Behind a transformer's beech core clamp rise 24 paper-covered 10 kV leads, which this part spaces and, with a flat cleat 10 mm thick, grips so that no pull reaches the windings. From the middle of the clamp's top edge, x to the right as seen from the core, six 4.8 mm leads stand 8 mm apart about each of x = −282, 0 and 282 mm, and two of 5.4 mm, 10 mm apart, about each of −73, 127 and 327 mm; M8 studs at −320, −248, −45, 45, 165, 248 and 350 mm, 12 mm down, project 56 mm and take nuts 8 mm high. A rail lies overhead with M8 nuts under it at −220, −100 and 220 mm, 11 mm out, four stays butt from below 24 mm down, and the leads must clear stud ends 26 mm out; the oil reaches 100 °C, and 1,500 are needed yearly.

All 24 leads need a fixed place and a firm but gentle grip, in an insulating material. A beech bar, sawn and then routed, gives both.

Each lead has its own groove, open to the rear, so it is laid in and not threaded. The grooves are 5 × 4.5 mm and 6 × 5.1 mm, each 0.3 mm shallower than its lead: the cleat lands on the wood when the paper is squeezed by that much. Between grooves 3 or 4 mm of wood remains.

The thickness is 36 mm. It puts the deepest groove floor 30.9 mm from the clamp, 4.9 mm beyond the stud ends, and with cleat and nut it uses 36 + 10 + 8 = 54 mm of the studs' 56 mm. The height of 24 mm fills the space between the rail and the stays, which the flat underside keeps from turning.

Three notches, 20 × 20 mm, in the back clear the rail's nuts. The bar is 820 mm long.

The model, in CadQuery:

```python
"""Lead batten. Its face has a groove for each tap lead and each coil end. The notches in its back clear the nuts under the rail.
Its back is y = 0, and z = 0 is its mid-height, 12 mm below the clamp's top edge."""

import cadquery as cq

CLEAR = {6: 6.6, 8: 9, 10: 11, 12: 13.5, 16: 18, 20: 21}
HV_PITCH = 200
LIMB_PITCH = 282
TAP_LEAD_D, LEAD_D = 4.8, 5.4  # over 1 of crepe paper, and over the sleeve that a coil's start and finish have as well
LEAD_PITCH = 8
PAIR_PITCH = 10
LEAD_SQUEEZE = 0.3
TAP_GROOVE, LEAD_GROOVE = (5, TAP_LEAD_D - LEAD_SQUEEZE), (6, LEAD_D - LEAD_SQUEEZE)  # width and depth
COIL_END_X = 40
BATTEN_L = 820
BATTEN_T = 36
BATTEN_H = 24
BATTEN_NOTCH = (20, 20)
BATTEN_STUDS_X = (-320, -248, -45, 45, 165, 248, 350)
SPLICE_X = LIMB_PITCH - HV_PITCH + COIL_END_X + PAIR_PITCH / 2
YOKE_TIES_X = (-220, -100, 220)
TAPS = 5
SIDES = (-1, 1)
LIMBS_X = [k * LIMB_PITCH for k in (-1, 0, 1)]
HV_X = [k * HV_PITCH for k in (-1, 0, 1)]
TAPS_X = [(k - TAPS / 2) * LEAD_PITCH for k in range(TAPS + 1)]
SPLICES_X = [x + SPLICE_X for x in HV_X]
BATTEN_GROOVES = {TAP_GROOVE: [limb + x for limb in LIMBS_X for x in TAPS_X], LEAD_GROOVE: [x + s * PAIR_PITCH / 2 for x in SPLICES_X for s in SIDES]}


def batten_strip(thickness):
    """A strip along x with its back on y = 0, drilled for the batten's studs."""
    holes = (
        cq.Workplane("XZ")
        .pushPoints([(x, 0) for x in BATTEN_STUDS_X])
        .circle(CLEAR[8] / 2)
        .extrude(-thickness)
    )
    return cq.Workplane("XY").box(BATTEN_L, thickness, BATTEN_H, centered=(True, False, True)).cut(holes)


piece = batten_strip(BATTEN_T)
for (width, depth), places in BATTEN_GROOVES.items():
    grooves = (
        cq.Workplane("XY")
        .pushPoints([(x, BATTEN_T - depth / 2) for x in places])
        .rect(width, depth)
        .extrude(BATTEN_H / 2, both=True)
    )
    piece = piece.cut(grooves)

notches = (
    cq.Workplane("XY")
    .pushPoints([(x, BATTEN_NOTCH[1] / 2) for x in YOKE_TIES_X])
    .rect(*BATTEN_NOTCH)
    .extrude(BATTEN_H / 2, both=True)
)

result = piece.cut(notches)
```
